Between the motor and the brake of a robot joint sits one part that supports the shaft's rear end and holds the brake. z in mm, rearward from its seat in the motor housing; angles from the motor leads.

- Motor housing: recess Ø58, 1 deep. M2 threads on Ø54 at 60, 150, 240, 330° for this part; screws for the next housing pass at 30, 120, 210, 300°. A 2 mm dowel on the same circle stands out 4 at 180°.
- Next housing: bore Ø58, centred on this part from z 1.
- Motor coils: Ø37.6 to 48.8, ending at z 3.5.
- Motor rotor: Ø30 to 35.4, turning, ending at z 1.25.
- Bearing 25 × 32 × 4, z 1.6 to 5.6, free to slide, pushed forward with 25 N by a wave washer 29.5 × 32.8 that rests on the brake's back.
- Brake: Ø45.97, back at z 6.8, M2 threads on Ø42 at 45, 135, 225, 315°; 0.3 N m.
- Motor plug, 16 × 1.8, must pass at 0°, about 25 from the axis.
- 1,000 a year.

The shaft's alignment rests on two diameters, the rim and the bearing bore, so both are turned in one chucking from 6061-T6 bar. The rim is Ø57.985, held to js6, and also centres the next housing. The bearing bore is Ø32.015, so the ring can slide with 0.015 play.

A web 2.3 mm thick carries the brake and stays 1 mm behind the coils. The bearing's boss, Ø35, reaches forward inside the coil ring and so costs no length. The brake's screws come from the front with countersunk heads, clear of the coils, and a 0.5 mm deep Ø46 recess centres the brake.

The washer lies in a Ø33 room, 2 deep. The bearing stands 0.8 into it, so the washer presses on the bearing and never on the carrier.

The lead slot is 5 wide and 20 long, curved to follow the wall, so the finished plug passes through it.

The part in FreeCAD (millimetres):

```python
"""Brake carrier. The motor's rear shield: the rear bearing slides in it; it holds the brake and centres the brake housing.

z is measured here from the joint's output face: the seat in the motor housing, z 0 in the brief, is at z = 42.
"""

import math
import FreeCAD as App
import Part
from FreeCAD import Vector

EDGE, SMALL_EDGE, LEAD_IN = 0.3, 0.2, 0.5
PILOT_PLAY = 0.03
SLIDE_PLAY = 0.015
CLEARANCE = {1.6: 1.8, 2: 2.2, 2.5: 2.7, 3: 3.5}
SINK_D = 4.5                            # countersink for ISO 10642 M2
STATOR_D = 50
STACK_Z = 33.2
STACK_L = 8.6
COIL_L = 16
COIL_Z = STACK_Z - (COIL_L - STACK_L) / 2
BOSS_D = 35
SHAFT_BEARING = (25, 32, 4)
REAR_BEARING_Z = 43.6
SHELL_BORE = 58
CARRIER_Z, CARRIER_WEB_Z, BRAKE_Z, CARRIER_END_Z = 42, COIL_Z + COIL_L + 1, 48.8, 49.3
TIE_PCD = 54
CARRIER_SCREW_ANGLES = [60 + 90 * k for k in range(4)]
HOUSING_SCREW_ANGLES = [30 + 90 * k for k in range(4)]
DOWEL_D, DOWEL_L, DOWEL_ANGLE, DOWEL_DEPTH = 2, 8, 180, 4                  # clocks the carrier, captive in two blind holes
DOWEL_DRILL_D, DOWEL_PLAY = 1.85, 0.4
BRAKE_D = 46
BRAKE_PCD = 42
BRAKE_SCREW_ANGLES = range(45, 360, 90)
WASHER_ROOM_D = 33
WASHER_ROOM_L = 2
MOTOR_LEAD_ANGLE = 0
CARRIER_SLOT = (25, 5, 20, MOTOR_LEAD_ANGLE)                               # radius, width, length, angle: passes the motor plug
SLOT_CORNER = 1.6


def polar(r, angle):
    return r * math.cos(math.radians(angle)), r * math.sin(math.radians(angle))


def circle_of(pcd, angles, z=0):
    """Places on a bolt circle."""
    return [Vector(*polar(pcd / 2, a), z) for a in angles]


def turned(points):
    """The solid turned from a half section, given as (diameter, z)."""
    outline = [Vector(d / 2, 0, z) for d, z in points]
    face = Part.Face(Part.makePolygon(outline + outline[:1]))
    return face.revolve(Vector(0, 0, 0), Vector(0, 0, 1), 360)


def section(outside, inside):
    """A turned piece's outside and inside, each from front to rear, as (diameter, z); a third number chamfers that corner."""
    corners, points = outside + inside[::-1], []
    for k, (d, z, *chamfer) in enumerate(corners):
        if not chamfer:
            points.append((d, z))
            continue
        for d1, z1, *_ in (corners[k - 1], corners[(k + 1) % len(corners)]):
            share = chamfer[0] / math.hypot((d1 - d) / 2, z1 - z)
            points.append((d + (d1 - d) * share, z + (z1 - z) * share))
    return points


def drilled(steps, point=True):
    """A stepped hole that runs from z = 0 toward +z: (diameter, depth) along its wall, and the drill's point."""
    d, depth = steps[-1]
    tip = depth + point * d / 2 / math.tan(math.radians(59))
    return turned([(0, 0), *steps, (0, tip)])


def reamed(d, depth):
    return drilled([(d, 0), (d, depth), (DOWEL_DRILL_D, depth), (DOWEL_DRILL_D, depth + 1)])


def sunk(d, mouth, depth):
    return drilled([(mouth, 0), (d, (mouth - d) / 2), (d, depth)], point=False)


def lead_slot(radius, width, length, angle, height):
    """A slot that follows the wall."""
    spread = math.degrees(length / radius / 2)
    slot = Part.makeCylinder(radius + width / 2, height, Vector(0, 0, 0), Vector(0, 0, 1), 2 * spread)
    slot = slot.cut(Part.makeCylinder(radius - width / 2, height))
    slot = slot.makeFillet(SLOT_CORNER, [e for e in slot.Edges if e.BoundBox.ZLength > height / 2])
    return slot.rotated(Vector(0, 0, 0), Vector(0, 0, 1), angle - spread)


CARRIER_BOSS_Z = REAR_BEARING_Z + 0.1
CARRIER = ([(SHELL_BORE - SLIDE_PLAY, CARRIER_Z, EDGE), (SHELL_BORE - SLIDE_PLAY, CARRIER_END_Z, LEAD_IN)],
           [(STATOR_D, CARRIER_Z, SMALL_EDGE), (STATOR_D, CARRIER_WEB_Z), (BOSS_D, CARRIER_WEB_Z), (BOSS_D, CARRIER_BOSS_Z),
            (SHAFT_BEARING[1] + SLIDE_PLAY, CARRIER_BOSS_Z, EDGE),
            (SHAFT_BEARING[1] + SLIDE_PLAY, BRAKE_Z - WASHER_ROOM_L), (WASHER_ROOM_D, BRAKE_Z - WASHER_ROOM_L), (WASHER_ROOM_D, BRAKE_Z, SMALL_EDGE),
            (BRAKE_D, BRAKE_Z), (BRAKE_D, CARRIER_END_Z, SMALL_EDGE)])

carrier = turned(section(*CARRIER))
for p in circle_of(TIE_PCD, CARRIER_SCREW_ANGLES + HOUSING_SCREW_ANGLES):
    carrier = carrier.cut(Part.makeCylinder(CLEARANCE[2] / 2, CARRIER_END_Z + 1, p))
for p in circle_of(TIE_PCD, [DOWEL_ANGLE], CARRIER_Z):
    carrier = carrier.cut(reamed(DOWEL_D + PILOT_PLAY, DOWEL_L - DOWEL_DEPTH + DOWEL_PLAY).translated(p))
for p in circle_of(BRAKE_PCD, BRAKE_SCREW_ANGLES, CARRIER_WEB_Z):
    carrier = carrier.cut(sunk(CLEARANCE[2], SINK_D, BRAKE_Z - CARRIER_WEB_Z).translated(p))
carrier = carrier.cut(lead_slot(*CARRIER_SLOT, CARRIER_END_Z + 1))

result = carrier.removeSplitter()
Part.show(result)
```
